We need 200,000 wheels a year for a light toy car that runs on smooth floors. The axle is plain steel wire, 2 ±0.015 mm, with its centre 15 mm above the floor. Taking the frame rail's outer face as datum, the wire ends 10 mm outside it, and the wheel should stand 1 mm clear when centred. A platform's edge lies 0.5 mm outside the same face, from 5.5 mm above the axle upward, and the wheel may slide 1 mm inward. Nothing may reach more than 17 mm outside the rail. Each wheel carries up to 20.4 N and must not slip on the wire at 4.7 mN·m, even after standing at 60 °C. No wire end may be exposed.

A 30 mm wheel puts the axle at the right height. I mould it in PP, which yields under a permanent press fit where a brittle plastic could crack.

The bore is blind, so the face covers the wire's end. A 2.2 mm guide leads to a 6 mm seat of 1.94 ±0.032 mm, at least 0.013 mm tight. The seat spans the tread's crown, so the floor's push passes through the grip. Holding torque at 60 °C must be tested.

The boss stands 1 mm past the rim toward the rail. It meets the rail first and keeps the rim off the platform by 0.5 mm.

The wheel is an open-backed cup with a 1.5 mm face, six windows and six spokes. A gusset behind each spoke braces the boss. The mould parts at the tread's crown, and the tread rows step down 0.2 mm at a time on both sides so that it opens. The face also has six small round holes.

The model, in CadQuery:

```python
"""Wheel."""

from math import cos, hypot, radians, sin, tan
import cadquery as cq

LEAD_IN = 0.3  # chamfer at the bore's mouth
PRESS_BORE = 1.94
WHEEL_D, WHEEL_W = 30, 9.5
TREAD_FROM, TREAD_TO, TREAD_ROWS, TREAD_BLOCKS = 1.2, 8.4, 6, 72
TREAD_STEP, TREAD_DRAFT = 0.2, 1.5  # the rows step down from the crown, so that the mould opens
NOTCH_W, NOTCH_DEPTH = 0.5, 0.15
RIM_BORE, RIM_TAPER = 26.8, 0.1
WHEEL_GRIP, WHEEL_GUIDE_D = 6, 2.2  # length of the press seat, and the clear bore before it
SIDEWALL_D, SIDEWALL_H = 26.2, 9  # its inner edge
SIDE_RIB_W, SIDE_RIB_H, SIDE_RIB_INSET, SIDE_RIB_SLANT = 0.5, 0.2, 0.1, 25
FACE_D, FACE_T = 24.8, 1.5
FACE_GROOVE, FACE_BEVEL = 0.3, 0.2  # depth of the rings round the face and the hub cap; slope of the outer one's flanks
CAP_D, CAP_RING_D = 3.4, 4.6
SPOKES, SPOKE_W = 6, 2.7
WINDOW_IN, WINDOW_OUT, WINDOW_R, WINDOW_OUT_R = 5.4, 10.6, 0.8, 1.2
STUD_HOLE, STUD_CIRCLE = 1.1, 8
BOSS_D, BOSS_ROOT_D = 4.4, 5.2
BOSS_OUT = 1  # past the rim, toward the rail
RIB_T, RIB_HIGH, RIB_LOW, RIB_REACH = 0.8, 6.5, 0.5, 6.5
DRAFT, ROOT_R = 1, 0.4  # of the mouldings' walls and inside corners
WEB_Z = WHEEL_W - FACE_T  # back of the wheel's face, and the floor of its bore
CROWN_Z = (TREAD_FROM + TREAD_TO) / 2


def tread_rows(side):
    """(radius, z) of both edges of each row of blocks, from the crown toward the face (side 1) or the back (side -1)."""
    width = (TREAD_TO - TREAD_FROM) / TREAD_ROWS
    return [[(WHEEL_D / 2 - k * TREAD_STEP - edge * width * tan(radians(TREAD_DRAFT)), CROWN_Z + side * (k + edge) * width) for edge in (0, 1)]
            for k in range(TREAD_ROWS // 2)]


def around(shape, count, start=0):
    """Copies of a shape turned about the wheel's axis."""
    return cq.Workplane("XY").polarArray(0, start, 360, count).eachpoint(lambda loc: shape.moved(loc))


def make_wheel():
    """An open-backed cup: the rim's back edge lies on z = 0, the spoked face at WHEEL_W."""
    lean, shoulder = tan(radians(DRAFT)), WHEEL_D / 2 - TREAD_ROWS / 2 * TREAD_STEP
    rows = [row[::-1] for row in tread_rows(-1)[::-1]] + tread_rows(1)
    tread = list(dict.fromkeys(edge for row in rows for edge in row))

    # rim, tread, side wall, groove, face and boss
    wheel = (
        cq.Workplane("XZ")
        .polyline([
            (RIM_BORE / 2, 0), (shoulder - RIM_TAPER, 0), (shoulder, TREAD_FROM), *tread, (shoulder, TREAD_TO), (SIDEWALL_D / 2, SIDEWALL_H),
            (SIDEWALL_D / 2 - FACE_BEVEL, SIDEWALL_H - FACE_GROOVE), (FACE_D / 2 + FACE_BEVEL, SIDEWALL_H - FACE_GROOVE), (FACE_D / 2, WHEEL_W),
            (0, WHEEL_W), (0, -BOSS_OUT), (BOSS_D / 2, -BOSS_OUT), (BOSS_ROOT_D / 2, WEB_Z), (RIM_BORE / 2 - WEB_Z * lean, WEB_Z),
        ])
        .close()
        .revolve(360, (0, 0, 0), (0, 1, 0))
        .edges(cq.selectors.BoxSelector((-1, -1, WEB_Z - 0.01), (1, 1, WEB_Z + 0.01)))
        .fillet(ROOT_R)
    )

    # a gusset on the boss behind each spoke
    sections = [
        cq.Wire.makePolygon(
            [cq.Vector(radius, y, z) for y, z in (
                (-RIB_T / 2 - high * lean, WEB_Z), (-RIB_T / 2, WEB_Z - high), (RIB_T / 2, WEB_Z - high), (RIB_T / 2 + high * lean, WEB_Z))],
            close=True,
        )
        for radius, high in (((BOSS_D - RIB_T) / 2, RIB_HIGH), (RIB_REACH, RIB_LOW))
    ]
    wheel = wheel.union(around(cq.Solid.makeLoft(sections, True), SPOKES))

    # windows between the spokes
    web = cq.Workplane("XY", origin=(0, 0, WEB_Z))
    spokes = web.polarArray(WINDOW_OUT / 2, 0, 360, SPOKES).box(WINDOW_OUT + 1, SPOKE_W, FACE_T, centered=(True, True, False))
    windows = (
        web.circle(WINDOW_OUT)
        .polygon(SPOKES, 2 * WINDOW_IN / cos(radians(180 / SPOKES)))
        .extrude(FACE_T)
        .cut(spokes)
    )
    windows = (
        windows.edges("|Z")
        .filter(lambda e: hypot(e.Center().x, e.Center().y) > WINDOW_OUT - WINDOW_R)
        .fillet(WINDOW_OUT_R)
    )
    windows = (
        windows.edges("|Z")
        .filter(lambda e: hypot(e.Center().x, e.Center().y) < WINDOW_IN + WINDOW_R)
        .fillet(WINDOW_R)
    )
    studs = (
        cq.Workplane("XY", origin=(0, 0, WEB_Z))
        .polarArray(STUD_CIRCLE / 2, 180 / SPOKES, 360, SPOKES)
        .circle(STUD_HOLE / 2)
        .extrude(FACE_T)
    )
    cap_ring = (
        cq.Workplane("XY", origin=(0, 0, WHEEL_W))
        .circle(CAP_RING_D / 2)
        .circle(CAP_D / 2)
        .extrude(-FACE_GROOVE)
    )
    wheel = wheel.cut(windows).cut(studs).cut(cap_ring)

    # blind bore: a chamfer, a clear guide, then the seat that grips
    bore = (
        cq.Workplane("XZ")
        .polyline([
            (0, -BOSS_OUT), (WHEEL_GUIDE_D / 2 + LEAD_IN, -BOSS_OUT), (WHEEL_GUIDE_D / 2, LEAD_IN - BOSS_OUT),
            (WHEEL_GUIDE_D / 2, WEB_Z - WHEEL_GRIP - LEAD_IN / 2), (PRESS_BORE / 2, WEB_Z - WHEEL_GRIP),
            (PRESS_BORE / 2, WEB_Z), (0, WEB_Z),
        ])
        .close()
        .revolve(360, (0, 0, 0), (0, 1, 0))
    )
    wheel = wheel.cut(bore)

    inner, outer = SIDEWALL_D / 2 + SIDE_RIB_INSET, shoulder - SIDE_RIB_INSET
    slant = radians(SIDE_RIB_SLANT)
    profile = cq.Wire.makePolygon(
        [cq.Vector(inner + x * cos(slant) - z * sin(slant), -SIDE_RIB_W / 2, x * sin(slant) + z * cos(slant)) for x, z in (
            (0, TREAD_TO), (outer - inner, TREAD_TO), (outer - inner, TREAD_TO + SIDE_RIB_H), (0, SIDEWALL_H + SIDE_RIB_H / 2))],
        close=True,
    )
    side_rib = cq.Solid.extrudeLinear(profile, [], cq.Vector(0, SIDE_RIB_W, 0))
    wheel = wheel.union(around(side_rib, TREAD_BLOCKS, 90 / TREAD_BLOCKS))

    # one vee in each row, staggered by half a block
    for k, ((r0, z0), (r1, z1)) in enumerate(rows):
        vee = cq.Wire.makePolygon(
            [cq.Vector(r0 - NOTCH_DEPTH, 0, z0), cq.Vector(r0 + NOTCH_DEPTH, -NOTCH_W, z0), cq.Vector(r0 + NOTCH_DEPTH, NOTCH_W, z0)],
            close=True,
        )
        notch = cq.Solid.extrudeLinear(vee, [], cq.Vector(r1 - r0, 0, z1 - z0))
        wheel = wheel.cut(around(notch, TREAD_BLOCKS, (k % 2 + 0.5) * 180 / TREAD_BLOCKS))
    return wheel


result = make_wheel()
```
